Fat from a barbecue drips into this vessel, which hangs under the barrel and is lifted off by hand to be emptied. Its bail is 2.5 mm spring wire whose two sides stand 157.5 mm apart inside, with ends that turn inward to 112 mm apart and spring into the vessel; the fat falls from a 20 mm spout 34 mm to one side of the vessel's centre line and 93 mm above its rim. It should hold at least a litre, about 10 N of fat, outdoors in rain, and 20,000 are made a year.

A litre of hot fat needs a vessel without seams, so I draw it from 0.5 mm DC01 steel, in three stages because it is deep for its width. Its rim is then trimmed and curled, and the whole zinc plated against rain.

It is 130 mm high, 104 across the base and 140 at the mouth, and holds about 1.2 litres up to the bail's holes. The spout's far side is 44 mm off centre, so 25 mm of mouth remains beyond it when the bucket swings.

The wall leans out by 6 degrees, which frees it from the punch, and two 2 mm steps stiffen the thin sheet. A flat rim would end in a bare cut edge 0.5 mm thick, which can cut the hand that tips the bucket, even when polished. So the rim is curled outward and under into a 4 mm bead, 147 mm across, leaving 5 mm to the bail on each side. The cut edge is tucked up inside, 0.6 mm from the wall: too narrow for a finger, but open for the plating bath to run out. The 5 mm holes lie 14 mm below the rim, where the bail's ends reach well inside the wall.

The model, in FreeCAD:

```python
"""Bucket."""

import math

import FreeCAD as App
import Part
from FreeCAD import Vector

BUCKET_R, BUCKET_BASE_R, BUCKET_H, BUCKET_T, EAR_DOWN, EAR_D = 70, 52, 130, 0.5, 14, 5
Y = Vector(0, 1, 0)
Z = Vector(0, 0, 1)


def fillet_polyline(points, radii):
    """Draw on from the first point to the last, rounding each bend to its radius."""
    edges, at = [], points[0]
    for a, p, b, r in zip(points, points[1:], points[2:], radii):
        back, ahead = (a - p).normalize(), (b - p).normalize()
        half = back.getAngle(ahead) / 2
        setback = r / math.tan(half)
        start, end = p + back * setback, p + ahead * setback
        middle = p + (back + ahead).normalize() * (r / math.sin(half) - r)
        edges += [Part.LineSegment(at, start).toShape(), Part.Arc(start, middle, end).toShape()]
        at = end
    return edges + [Part.LineSegment(at, points[-1]).toShape()]


def folded(t, *points, r):
    """Section of a sheet that lies to the left of the line through the points; r lists the inside radii of its bends."""
    near = [Vector(x, 0, z) for x, z in points]
    left = [(b - a).cross(Y).normalize() for a, b in zip(near, near[1:])]
    far = [p + (m + n) * (t / (1 + m.dot(n))) for p, m, n in zip(near, left[:1] + left, left + left[-1:])]
    turns_left = [m.cross(n).y < 0 for m, n in zip(left, left[1:])]
    edges = fillet_polyline(near, [a + t * k for a, k in zip(r, turns_left)])
    edges.append(Part.LineSegment(near[-1], far[-1]).toShape())
    edges += fillet_polyline(far[::-1], [a + t * (not k) for a, k in zip(r, turns_left)][::-1])
    edges.append(Part.LineSegment(far[0], near[0]).toShape())
    return Part.Face(Part.Wire(edges))


def bucket_section():
    """From the middle of the bottom to the curled rim, with two stiffening steps."""
    flare = (BUCKET_R - BUCKET_BASE_R - 4) / BUCKET_H
    wall = [(BUCKET_BASE_R + flare * z + out, z) for z, out in ((0, 0), (72, 0), (76, 2), (88, 2), (92, 4), (BUCKET_H, 4))]
    # The rim curls outward and under, with its cut edge inside the bead
    curl = [(BUCKET_R + out, BUCKET_H - down) for out, down in ((3, 0), (3, 2.4), (1.4, 3.3), (0.6, 2.7))]
    return folded(BUCKET_T, (0, 0), *wall, *curl, r=5 * [2.5] + 4 * [1.4])


ear_holes = Part.makeCylinder(EAR_D / 2, 4 * BUCKET_R, Vector(0, -2 * BUCKET_R, BUCKET_H - EAR_DOWN), Y)

bucket = bucket_section().revolve(Vector(0, 0, 0), Z, 360).cut(ear_holes)

result = bucket
Part.show(result)
```
